- Carries a small thread tensioner that rides up and down with a sewing machine's needle.
- It screws into a steel clamp with 6 mm of usable M4 thread. The clamp's face is the datum.
- Threaded on it, in order: two discs (bore 5.4 mm, together 1.6 mm thick), a loose collar 5 mm long (bore 5.3 mm), a coil spring 8 mm long as set, an M5 nut 7 mm high and an M5 lock nut 2.7 mm high.
- The discs need at least 2 mm of space from the clamp.
- The nut sets the spring by hand.
- Motion: 51 mm stroke at 2,200 a minute. The peak is 1,560 m/s², at the bottom: the drive's rod and link add 15% to a pure sine's 1,350 m/s². The stack weighs about 11 g.
- It must be tightened with a spanner and stay tight.
- 400 a year.

Shaking is the main load. Post and stack together weigh about 17 g, so they pull with 0.017 × 1,560 = 26.5 N, some 11.5 mm from the clamp: 305 N mm. Even if the 3 mm neck behind the M4 thread took it all, that is 305 / 2.65 = 115 MPa, so free-cutting steel will do, turned from bar and nickel plated.

An M4 thread alone would work loose. A 10 mm collar, 3 mm thick, therefore seats on the clamp's face, and a relief behind the thread lets it seat fully. Across its flats the collar is 8 mm wide, so about 305 / 4 = 76 N of preload already stops it rocking. Those flats take the spanner, and the collar also spaces the discs from the clamp.

The shank ends 28.8 mm from the face. The stack comes to 27.3 mm, which leaves 1.5 mm beyond the lock nut. The M5 thread starts at 12 mm, so discs and collar slide on plain metal.

CAD program (CadQuery, mm):

```python
"""Short post."""

import cadquery as cq

STEM_D = 5
CUP_TOP = 9.6
NUT_H = 7
LOCK_H = 2.7
POST_FLATS = 8
SPRINGS = (26, 8)

spring = SPRINGS[1] + LOCK_H + 0.5
foot = 6

top = CUP_TOP + spring + NUT_H + 1
post = (
    cq.Workplane("XY", origin=(0, 0, -foot))
    .circle(4 / 2).extrude(foot - 1.3)
    .faces(">Z").workplane().circle(3 / 2).extrude(1.3)
    .faces(">Z").workplane().circle(10 / 2).extrude(3)
    .faces(">Z").workplane().circle(STEM_D / 2).extrude(top - 3)
    .faces("<Z or >Z").edges().chamfer(0.4)
)

# spanner flats
flats = cq.Workplane("XY").rarray(POST_FLATS + 2, 1, 2, 1).rect(2, 12).extrude(3)
post = post.cut(flats)

result = post
```
